Four of these coils magnetise the alternator's rotor. Each must give 5,500 ampere-turns at 50 A in continuous duty, cooled by air drawn between the poles.

The pole with its insulating wrap is 102 mm wide and 434 mm long, with 3 mm corners. Measured from the shaft's axis, the coil has the height from 71 to 124 mm, between two insulating collars. A fixed shoe, 172 mm wide and 428 mm long, holds it from outside. Two rods that project 28 mm hold each end. Beyond each end of the pole 45 mm is free.

The next poles stand at 90 degrees with equal coils; keep 2 mm between them. Wedges bear on the coil's long sides, 80 mm from the pole's middle. At 1,500 rpm each kilogram pulls outward with 157² x 0.1 = 2.5 kN. 1,200 a year are needed.

5,500 ampere-turns at 50 A make 110 turns. Enamelled copper wire of 3.35 mm carries 50 / 8.8 = 5.7 A/mm2. The coil is wound on its pole, since an opening 102 mm wide cannot pass the 172 mm shoe, and is then impregnated.

The section is stepped. The inner 11 mm of its height are 18 mm thick, the outer 42 mm are 29 mm thick and reach the wedges. With the full thickness down to the root, neighbouring coils would overlap by 9 mm at their corners. The step leaves 2.8 mm between them.

Over its enamel the wire is about 3.45 mm, so the two steps hold 3 x 5 + 12 x 8 = 111 turns.

The copper weighs about 10 kg and pulls with 25 kN. Spread under both sides of the shoe, that is 25,000 / (2 x 428 x 29) = 1.0 MPa.

The model, in CadQuery:

```python
"""Field coil."""

import cadquery as cq

CORE_L = 420
POLE_W = 100
POLE_ROOT = 70
POLE_NECK = 125
POLE_WRAP_T = 1
DAMPER_T = 4
COIL_STEPS = ((19, POLE_ROOT + POLE_WRAP_T, 82), (30, 82, POLE_NECK - POLE_WRAP_T))  # build, from, to

POLE_L = CORE_L + 2 * DAMPER_T


def round_pole(build, z0, z1):
    """The block from z0 to z1 whose outline lies so far from a pole's sides."""
    return (
        cq.Workplane("XY", origin=(0, 0, z0))
        .box(POLE_L + 4 + 2 * build, POLE_W + 2 * build, z1 - z0, centered=(True, True, False))
        .edges("|Z")
        .fillet(build + 2)
    )


def make_field_coil():
    """Stepped coil on its pole's wrap, from the rotor's axis."""
    lower, upper = COIL_STEPS
    return (
        round_pole(*lower)
        .union(round_pole(*upper))
        .cut(round_pole(POLE_WRAP_T, POLE_ROOT, POLE_NECK))
    )


result = make_field_coil()
```
